Close the rear of an 80 mm servo motor, carry its rear bearing and seat its encoder. Datum: the joint face on the housing, z = 0, rearward positive.

- Housing: 76.4 mm bore; outline 80 mm square, flats 49.5 mm, corners 79.4 mm across; 2.5 mm dowel at x 16.5, y -37.4.
- Bearing 6202, 35 x 11 mm, rear face at z = 3.5, clamped by a plate with three M3 threads at 21.5 mm radius.
- Cover: 67.3 mm bore, seated at z = 5.
- Encoder carrier: seated at z = 9, 20 mm pilot, M2 screws at 14.5 mm radius, 0 and 195 degrees.
- M2.5 screws on an 85 mm circle, every quarter turn: housing from 60 degrees, cover from 30.
- Leads: keep radii 27 to 35 mm free ahead of z = 0.

Loads: 262 N radial, 237 N rearward. IP67 at 110 °C; 40,000 a year.

The encoder reads the shaft's angle, so its pilot must share the bearing's axis. The shield is die-cast in A380, and bearing seat, encoder pilot and front spigot are turned in one chucking.

The bearing seat is 10.85 mm deep for an 11 mm bearing. The ring stands 0.15 mm proud, so the plate clamps the ring and not the hub. The shoulder touches only between 30 and 35 mm diameter, clear of the inner ring. The thrust there is 237 / 255 = 0.9 MPa.

A 4 mm spigot on each side carries a groove for 1.5 mm O-ring cord. Groove floors of 74 and 65 mm squeeze the cord by 20 and 23 %.

The casting is hollow round the hub, which leaves the leads their room and keeps the walls even. Three bosses carry the plate's screws, whose heads sink into a recess behind a 2.5 mm web, below the encoder's seat. The dowel's hole is 2.6 mm, free enough to slide on.

CAD program (CadQuery, mm):

```python
"""Rear shield."""

import math
import cadquery as cq

FRAME = 80
LAND = 49.5  # width of each flat between the corner channels
LAND_R, CHANNEL_R, CHANNELS_ACROSS = 3.5, 4, 79.4  # the channels clear the 10 mm heads of ISO 4762 M6
HOUSING_L = 88
SHIELD_T = 5
SHIELD_AT = HOUSING_L
SCREW_CIRCLE, COVER_ANGLE, SHIELD_ANGLE = 85, 30, 60
FRAME_SCREW_D = 2.5
FRAME_SCREW_CLEAR = 2.9
M3_CLEAR = 3.4
CAST_DRAFT, MOULD_DRAFT = 3, 1
LEAD_IN = 0.5
REAR_BEARING = (15, 35, 11, 21.4)
REAR_BEARING_AT = 80.5
GROOVE_W = 2
SHIELD_RING_D = 74
COVER_RING_D = 65
GROOVE_LAND = 0.9
PLATE_SCREW_R = 21.5
PLATE_SCREW_ANGLE = 90
BEARING_PROUD = 0.15  # of the shield's hub, so that the plate clamps the outer ring at any width within its tolerance
MOUTH_D = 76.4
RIB_T = 2.5
DOWEL_D = 2.5
DOWEL_XY = (16.5, -37.4)
DOWEL_FREE = DOWEL_D + 0.1
SPIGOT_H, SPIGOT_BORE, SPIGOT_PLAY = 4, 70.8, 0.05
SHIELD_FLOOR, SHIELD_WEB, SHIELD_HUB_D, BOSS_D, SHIELD_RIB_H = 3, 2.5, 41, 7, 3
REAR_SPIGOT_D, REAR_SPIGOT_BORE, ENCODER_SEAT_D, ENCODER_PILOT_D = 67.1, 61, 35, 20
SHOULDER_D, SHOULDER_RELIEF = 30, 0.5
BOARD_SCREW_R = 14.5
BOARD_SCREW_ANGLES = (0, 195)  # not opposite, so that carrier and board fit one way only


def tan(degrees):
    return math.tan(math.radians(degrees))


def turn(x, y, degrees):
    """The point x, y turned about the axis."""
    c, s = math.cos(math.radians(degrees)), math.sin(math.radians(degrees))
    return x * c - y * s, x * s + y * c


def revolved(*points):
    """A round piece, from half of its section as radius and z."""
    return cq.Workplane("XZ").polyline(points).close().revolve(360, (0, 0, 0), (0, 1, 0))


def frame_outline():
    """The square frame with its four corner channels."""
    half, land = FRAME / 2, LAND / 2
    foot = CHANNELS_ACROSS / math.sqrt(2) - land
    corner = [(half, land), (foot, land), (land, foot), (land, half)]
    points = [turn(x, y, 90 * k) for k in range(4) for x, y in corner]
    return (
        cq.Sketch()
        .polygon(points + points[:1])
        .vertices("not (>X or <X or >Y or <Y)")
        .fillet(CHANNEL_R)
        .reset()
        .vertices(">X or <X or >Y or <Y")
        .fillet(LAND_R)
        .reset()
    )


BOARD_SCREWS = [turn(BOARD_SCREW_R, 0, angle) for angle in BOARD_SCREW_ANGLES]
SPIGOT_R = (MOUTH_D - SPIGOT_PLAY) / 2
SHIELD_HUB_END, SHIELD_SHOULDER = REAR_BEARING_AT + BEARING_PROUD - SHIELD_AT, REAR_BEARING_AT + REAR_BEARING[2] - SHIELD_AT
SHIELD_BACK = SHIELD_T + SPIGOT_H
SHIELD_BORE = [
    (REAR_BEARING[1] / 2 + LEAD_IN, SHIELD_HUB_END),
    (REAR_BEARING[1] / 2, SHIELD_HUB_END + LEAD_IN),
    (REAR_BEARING[1] / 2, SHIELD_SHOULDER),
    (SHOULDER_D / 2, SHIELD_SHOULDER),
    (SHOULDER_D / 2 - SHOULDER_RELIEF, SHIELD_SHOULDER + SHOULDER_RELIEF),
    (ENCODER_PILOT_D / 2, SHIELD_SHOULDER + SHOULDER_RELIEF),
    (ENCODER_PILOT_D / 2, SHIELD_BACK),
]


def spigot(radius, groove_d, foot, way):
    """Outline of a spigot with its O-ring groove and lead-in, from its foot to its tip."""
    steps = [
        (radius, 0),
        (radius, GROOVE_LAND),
        (groove_d / 2, GROOVE_LAND),
        (groove_d / 2, GROOVE_LAND + GROOVE_W),
        (radius, GROOVE_LAND + GROOVE_W),
        (radius, SPIGOT_H - LEAD_IN),
        (radius - 0.3, SPIGOT_H),
    ]
    return [(r, foot + way * z) for r, z in steps]


def hub_room():
    """The room round the bearing hub, with its bosses and ribs."""
    lean = tan(CAST_DRAFT)
    front, web = SHIELD_HUB_END, SHIELD_FLOOR + SHIELD_WEB
    hub = lambda z: SHIELD_HUB_D / 2 + (z - SHIELD_HUB_END) * lean
    rim = lambda z: SPIGOT_BORE / 2 - (z + SPIGOT_H) * lean
    room = (
        revolved((hub(front), front), (hub(SHIELD_FLOOR), SHIELD_FLOOR), (rim(SHIELD_FLOOR), SHIELD_FLOOR), (rim(front), front))
        .faces(">Z")
        .edges()
        .fillet(1)
    )
    bosses = (
        cq.Workplane("XY", origin=(0, 0, front))
        .polarArray(PLATE_SCREW_R, PLATE_SCREW_ANGLE, 360, 3)
        .circle(BOSS_D / 2)
        .extrude(web - front, taper=-CAST_DRAFT)
    )
    room = room.cut(bosses)

    foot, top = SHIELD_FLOOR - SHIELD_RIB_H, SHIELD_FLOOR + 1
    wide = RIB_T / 2 + (top - foot) * tan(2 * CAST_DRAFT)
    rib = (
        cq.Workplane("YZ", origin=(PLATE_SCREW_R + 1, 0, 0))
        .polyline([(-RIB_T / 2, foot), (RIB_T / 2, foot), (wide, top), (-wide, top)])
        .close()
        .extrude(SPIGOT_BORE / 2 - PLATE_SCREW_R)
    )
    for k in range(3):
        room = room.cut(rib.rotate((0, 0, 0), (0, 0, 1), PLATE_SCREW_ANGLE + 120 * k))
    return room


def encoder_recess():
    """The recess round the encoder seat."""
    back, web = SHIELD_BACK, SHIELD_FLOOR + SHIELD_WEB
    flare = (back - web) * tan(2 * CAST_DRAFT)
    return (
        revolved((ENCODER_SEAT_D / 2, back), (ENCODER_SEAT_D / 2 + flare, web), (REAR_SPIGOT_BORE / 2 - flare, web), (REAR_SPIGOT_BORE / 2, back))
        .faces("<Z")
        .edges()
        .fillet(0.8)
    )


inside = (SPIGOT_BORE + SHIELD_HUB_D) / 4
core = revolved(
    (0, SHIELD_HUB_END),
    (inside, SHIELD_HUB_END),
    (inside, -SPIGOT_H),
    *spigot(SPIGOT_R, SHIELD_RING_D, 0, -1)[::-1],
    *spigot(REAR_SPIGOT_D / 2, COVER_RING_D, SHIELD_T, 1),
    (0, SHIELD_BACK),
)

shield = (
    cq.Workplane("XY")
    .placeSketch(frame_outline())
    .extrude(SHIELD_T, taper=MOULD_DRAFT)
    .union(core)
    .cut(hub_room())
    .cut(encoder_recess())
    .cut(revolved((0, SHIELD_HUB_END), *SHIELD_BORE, (0, SHIELD_BACK)))
)

shield = (
    shield.copyWorkplane(cq.Workplane("XY", origin=(0, 0, SHIELD_BACK)))
    .polarArray(SCREW_CIRCLE / 2, SHIELD_ANGLE, 360, 4)
    .hole(FRAME_SCREW_CLEAR)
    .polarArray(SCREW_CIRCLE / 2, COVER_ANGLE, 360, 4)
    .hole(FRAME_SCREW_D)  # tapped
    .polarArray(PLATE_SCREW_R, PLATE_SCREW_ANGLE, 360, 3)
    .hole(M3_CLEAR)
    .pushPoints(BOARD_SCREWS)
    .hole(2)  # M2
    .pushPoints([DOWEL_XY])
    .hole(DOWEL_FREE)
)

result = shield
```
